- Problem: behind the lift of a low vehicle, three 7 mm motor cables and some thin leads rise close to a plastic hood that moves up and down by 60 mm. They must never touch it.
- Datum: the hood's rear face for lengths, the floor for heights.
- Lowered, the hood reaches from 131 to 198 mm; its face leans slightly away from the cables.
- Support: two upright steel plates, 10 mm thick, with outer faces 360 mm apart. They are flat and clear from 17 mm ahead of the datum to 10 mm behind it, at heights of 95 to 130 mm, and may be tapped. Their tops reach 136 mm. They do not move with the hood.
- The cables are held down about 100 mm ahead of the datum. They arrive from there at a height of 105 to 120 mm, then turn up. At about 165 mm most run across the vehicle, then on to the rear.
- Outside the plates 20 mm is free.
- Loads: cable weight and a technician's tug.
- 500 a year; removable.

A wall between hood and cables solves it, and the two side plates can hold that wall by its ends. So the fence is one U of 2.5 mm galvanised sheet, laser-cut and bent twice. Its legs lie on the plates' outer faces, and no weld or paint is needed.

The front face stands 5 mm behind the hood. The wall runs from 140 mm, which clears the plates' tops by 4 mm, to 186 mm: the cables pass below it and then climb its back. The lowered hood hangs 9 mm below the wall's edge. There only their low bend keeps the cables off its rim, and a technician's tug can draw them up against it. Here the fence as drawn misses the need: where the cables pass, the wall must reach down to 128 mm, which is 3 mm below the rim and 8 mm above the arriving cables. Until it does, they must not be pulled tight when they are tied. With the hood raised, its rim is at 191 mm, above the fence.

The plates are flat only up to 130 mm, below the wall. Each leg therefore has a tongue down to 101 mm, with two M4 screws at 108 and 126 mm, so it cannot turn.

Eight slots of 6 x 3 mm, in two rows, take four cable ties. Each passes through an upper slot and the one below it, round the cables that run across between the rows, with its head at the back, clear of the hood. A cable that does not run across is tied to one that does. Held below the upper row, a cable cannot bow over the top edge.

The part in CadQuery (millimetres):

```python
"""Cable fence. x runs to the rear from the vehicle's centre: the hood's rear face, at its lower rim, lies at x = 150. z = 0 is the floor."""

import cadquery as cq

CLEAR = {3: 3.4, 4: 4.5, 5: 5.5, 6: 6.6, 8: 9}  # ISO 273 medium

HOOD_X = -16
HOOD_L = 332
HOOD_GAP = 5
PLATE_10 = 10  # the side plates' thickness
SIDE_PLATE_Y = 170
GUARD_T = 2.5
FENCE_X, FENCE_Z, FENCE_SCREWS = HOOD_X + HOOD_L / 2 + HOOD_GAP, (140, 186), [(142, 108), (142, 126)]  # its front face, lower and upper edge
FENCE_LEG, FENCE_TIES, FENCE_TIE_Z = (134, 101), (-50, 10, 70, 130), (156, 175)  # the legs' front and lower edge; slots for ties

FENCE_HALF = SIDE_PLATE_Y + PLATE_10 + GUARD_T


def make_cable_fence():
    """Stands between the hood's rim and the cables that rise behind it, which are tied through its slots."""
    t, back, (low, top), (tip, foot) = GUARD_T, FENCE_X + GUARD_T, FENCE_Z, FENCE_LEG
    centered = (False, True, False)

    fence = (
        cq.Workplane("XY", origin=(tip, 0, low))
        .box(back - tip, 2 * FENCE_HALF, top - low, centered=centered)
        .edges("|Z and >X")
        .fillet(2 * t)
    )
    legs = (
        cq.Workplane("XY", origin=(tip, 0, foot))
        .box(FENCE_X - 2 * t - tip, 2 * FENCE_HALF, low - foot, centered=centered)
        .edges("|Y and <Z")
        .fillet(4)
    )
    inside = (
        cq.Workplane("XY", origin=(tip, 0, foot))
        .box(FENCE_X - tip, 2 * (FENCE_HALF - t), top - foot, centered=centered)
        .edges("|Z and >X")
        .fillet(t)
    )
    screws = (
        cq.Workplane("XZ")
        .pushPoints(FENCE_SCREWS)
        .circle(CLEAR[4] / 2)
        .extrude(FENCE_HALF, both=True)
    )
    ties = (
        cq.Workplane("YZ", origin=(FENCE_X, 0, 0))
        .pushPoints([(y, z) for y in FENCE_TIES for z in FENCE_TIE_Z])
        .rect(6, 3)
        .extrude(t)
        .edges("|X")
        .fillet(1)
    )
    return fence.union(legs).cut(inside).cut(screws).cut(ties)


result = make_cable_fence()
```
